In each pole of a circuit breaker, a copper strap doubles back on itself and carries the fixed contact on its upper limb. Something must hold that limb up without letting current take a short cut between the limbs. Three per breaker, 150,000 a year. Datum: axis of an M4 screw, z from the lower limb's upper face, y away from the bend, in mm.

- The limbs are 19 wide and 4 apart. The gap is straight from y −20.7; the upper limb ends at y −4.
- The contact, 8×8, is centred at y −8.7. It is pressed down with 18.6 N and struck at every closing, 8,000 times.
- A steel runner, 19 wide, y ±4, has its underside at z 3. The screw, of steel, pulls it down: its head bears on the plastic housing below, and it passes through a 4.5 mm hole in the lower limb and is threaded into the runner.
- These parts are already brazed, so the piece enters from the side.
- The arc burns just above. Chamber walls stand at x ±12.1, a vent plate at y 4.2.

Glass-filled polyester insulates, so the current has to go round the bend, as long as the screw doesn't touch the lower limb. Centred in its hole there, it is clear of the copper by 0.25 mm all round, so the runner must be brazed on with its thread in line with that hole. As a thermoset it also doesn't soften beside the arc or on warm copper, where a thermoplastic would creep under the screw's pull. It is compression moulded.

The block is 19 mm wide and fills the 4 mm gap. It runs from y −14.7 to 4, so it lies under the whole contact, whose far edge is at y −12.7, and under the runner. There its top is stepped down to 3 mm, because the runner sits 1 mm lower than the upper limb. The screw's pull then goes straight through the block into the lower limb.

Both upper side edges are sloped, 1.5 mm down over 4 mm. A full-height edge would catch on the upper limb as the block slides in; with two slopes it can enter from either side. A 4.5 mm hole passes the M4 screw.

CAD program (build123d, mm):

```python
"""Support block."""

from build123d import *

SIDES = (-1, 1)
DRAFT = 0.55
PAD = 7.5
BAR_T, BAR_W, BAR_R = 2.5, 19, 2
LOOP_Y = 125
RUNNER_Y = 145.7
RUNNER_Z = 13
RUNNER_L = 8
CUT = Mode.SUBTRACT


def outline(*corners):
    """A face from its corners; a third number rounds that corner."""
    with BuildSketch() as sketch:
        Polygon(*[c[:2] for c in corners], align=None)
        for x, y, r in [c for c in corners if len(c) == 3 and c[2]]:
            fillet(sketch.vertices().sort_by_distance((x, y, 0))[0], r)
    return sketch.face()


def rect(x0, x1, y0, y1, r=0):
    (x0, x1), (y0, y1) = sorted((x0, x1)), sorted((y0, y1))
    return outline((x0, y0, r), (x1, y0, r), (x1, y1, r), (x0, y1, r))


def tile(x, y, w, h, r=0):
    return rect(x - w / 2, x + w / 2, y - h / 2, y + h / 2, r)


def drafted(faces, z0, z1, mode=Mode.ADD, angle=DRAFT):
    """Extrudes faces from z0 to z1, narrowing by the mould's draft."""
    root = Plane((0, 0, z0), z_dir=(0, 0, z1 - z0))
    prisms = [Solid.extrude(Pos(0, 0, z0) * face, (0, 0, z1 - z0)) for face in faces]
    return add([p.draft(p.faces().filter_by(Plane.XY, reverse=True), root, angle) for p in prisms], mode=mode)


def straight(faces, a, b, mode=Mode.ADD, plane=Plane.XY):
    """Extrudes faces of a plane from a to b along its normal."""
    return extrude([plane.offset(a).location * face for face in faces], amount=b - a, dir=plane.z_dir, mode=mode)


with BuildPart() as block:
    drafted([rect(-BAR_W / 2, BAR_W / 2, LOOP_Y + 6 - RUNNER_Y, RUNNER_L / 2, 1)], 0, 2 * BAR_R)
    straight([tile(0, 0, 2 * BAR_W, RUNNER_L + 0.6)], RUNNER_Z - PAD - BAR_T, 2 * BAR_R, CUT)
    x, z = BAR_W / 2, 2 * BAR_R
    straight([outline((s * x, z - 1.5), (s * x, z), (s * (x - 4), z)) for s in SIDES], -BAR_W, BAR_W, CUT, Plane.XZ)  # leads it into the strap
    Hole(4.5 / 2)

result = block.part
```
